A waste pump stands in a water basin with its shaft upright. This part closes the pump chamber from below, admits the basin's water and supports the shaft's lower end.

Datum: shaft axis, z from the basin's floor, mm.

- Basin: three sockets, bore 7.5, from z 0 to 2.7, at (0, −45), (43, 24) and (−46, −8).
- Pump housing: lower edge at z 5.5; outside radius 36.5, plus a channel 24 wide from (7, 23) to (−58, 44). Its three ears lie over the sockets, underside at z 11.5, and are to be joined to this part.
- Shaft: tip Ø6 from z 2 to 8.5, where an Ø8 shoulder begins. It turns at 2,800 rpm and carries about 0.1 kg.
- Impeller vanes sweep from radius 8 to 25, down to z 6.5. The impeller's hub, Ø13, has its lower face at z 8.5, flush with the shaft's shoulder.
- Above the impeller the shaft drives a grinder with two vanes of radius 19. The motor is rated at 0.18 N m.
- Dirty water with detergent and grit; no grease.
- 30,000 a year.

If the plate's own material can carry a wet shaft, no separate bush is needed. Acetal does, and it swells little in water. The tip runs in a 6.25 mm bore through a hub that rises to z 8.5, so the shaft's shoulder and the impeller's hub rest on it. At 2,800 rpm the tip's surface moves at only 0.9 m/s. The weight, about 1 N, lies on the hub's face; the bore is loaded from the side, when waste catches on one vane of the grinder. At 0.18 N m and a radius of 19 mm that is up to 9.5 N, or 0.29 N/mm² on 6 × 5.5 mm. Times the speed it makes 0.25 N/mm² · m/s, about twice what dry acetal stands for long, so the bore relies on the water to cool and lubricate it. How fast grit wears it must be tested before the mould is ordered.

The plate is 2.5 mm thick. Eight radial slots of 5.5 × 5 mm let in the water, about 180 mm² together. They reach only from radius 8.5 to 14, because an impeller draws at its vanes' roots and builds up pressure from there to the tips. Beyond these slots (25² − 14²) / (25² − 8²) = 76% of that pressure can be built. Slots of 13 × 5 mm, out to radius 21.5, would give about 480 mm² of inlet but leave only (25² − 21.5²) / (25² − 8²) = 29% of the pressure, and water would run back into the basin through their outer ends. A lip 2.5 mm high follows the housing's outline and locates it with 0.2 mm of play.

Three bosses do two jobs: downward they are the pump's feet in the basin's sockets, upward they take thread-forming screws through the ears. Arms tie them to the middle. The piece is moulded, parted at its underside, with no slides.

The model, in build123d:

```python
"""Pump plate. Shuts the chamber from below, lets the basin's water in and bears the shaft's tip; its three screw bosses are the pump's feet.

The origin here isn't the brief's datum: the shaft's axis stands at x = -70, y = 252, and the basin's floor lies at z = 25.5."""

import math
from build123d import *

WALL, SKIN = 3, 2.5  # thickness of the basin's floor, and of the pump housing's wall
INSIDE_R = 1.2
SUMP_Z = 22.5
PUMP_X, PUMP_Y = -70, 252
PLATE_Z = 28.5
CHAMBER_Z = 31
CHAMBER_R = 34
EAR_Z = 37
PUMP_FOOT_D = 7.4
RISER_X = -128
RISER_Y = 296
RISER_BORE = 18
PUMP_SCREWS = [(-70, 207), (-27, 276), (-116, 244)]
PUMP_SHAFT_Z = 27.5
PUMP_TIP = (6, 6.5)


def slope(degrees):
    return math.tan(math.radians(degrees))


def pin(x, y, z0, z1, d, draft=0):
    """A round pin of diameter d at z0 that narrows toward z1."""
    plane, length = Plane((x, y, z0), x_dir=(1, 0, 0), z_dir=(0, 0, z1 - z0)), abs(z1 - z0)
    return Solid.make_cone(d / 2, d / 2 - length * slope(draft), length, plane) if draft else Solid.make_cylinder(d / 2, length, plane)


def pilot(x, y, z0, z1, screw=3.5):
    """The cored hole for a thread-forming screw, from its mouth at z0."""
    return pin(x, y, z0, z1, 0.8 * screw + abs(z1 - z0) * slope(0.5) / 2, 0.5)


def bar(a, b, width, z0, z1, draft=0):
    """A round-ended bar from a to b in plan, which narrows toward z1."""
    with BuildPart() as body:
        for z, w in ((z0, width), (z1, width - 2 * abs(z1 - z0) * slope(draft))):
            with BuildSketch(Plane.XY.offset(z)):
                SlotCenterPoint(((a[0] + b[0]) / 2, (a[1] + b[1]) / 2), b, w)
        loft(ruled=True)
    return body.part


def level_edges(shape, at, axis=Axis.Z):
    """The edges that lie in one plane across the axis."""
    return shape.edges().filter_by(lambda e: all(abs((e @ u).dot(axis.direction) - at) < 1e-3 for u in (0, 0.3, 1)))


def coved(room, at, r=INSIDE_R, axis=Axis.Z):
    """A room whose corners at one level are rounded."""
    return room.solid().fillet(r, level_edges(room, at, axis))


VOLUTE_START = (PUMP_X + 7, PUMP_Y + 23)


def volute(t, z0, z1, draft=1, r=0):
    """The pump's chamber and its tangential way to the riser, grown by t, with a radius r at z1."""
    chamber, way = pin(PUMP_X, PUMP_Y, z0, z1, 2 * (CHAMBER_R + t), draft), bar(VOLUTE_START, (RISER_X, RISER_Y), RISER_BORE + 1 + 2 * t, z0, z1, draft)
    return coved(chamber, z1, r) + coved(way, z1, r) if r else chamber + way


with BuildPart() as plate:
    add(volute(SKIN + 2.2, PLATE_Z, CHAMBER_Z + 2.5))
    for x, y in PUMP_SCREWS:
        add([bar((PUMP_X, PUMP_Y), (x, y), PUMP_FOOT_D + 2, PLATE_Z, CHAMBER_Z), *[pin(x, y, PLATE_Z, end, PUMP_FOOT_D, 0.7) for end in (SUMP_Z + WALL, EAR_Z)]])
        add(pilot(x, y, EAR_Z, SUMP_Z), mode=Mode.SUBTRACT)
    add(volute(SKIN + 0.2, CHAMBER_Z, CHAMBER_Z + 3, -1), mode=Mode.SUBTRACT)
    add([pin(PUMP_X, PUMP_Y, PLATE_Z, PUMP_SHAFT_Z + PUMP_TIP[1], 11.4, 1)])
    add(pin(PUMP_X, PUMP_Y, PLATE_Z - 1, 40, PUMP_TIP[0] + 0.25), mode=Mode.SUBTRACT)
    with BuildSketch(Plane.XY.offset(PLATE_Z)), Locations((PUMP_X, PUMP_Y)), PolarLocations(11.25, 8):
        SlotOverall(5.5, 5)  # from radius 8.5 to 14: the water enters at the vanes' roots
    extrude(amount=CHAMBER_Z - PLATE_Z, mode=Mode.SUBTRACT)

result = plate.part
```
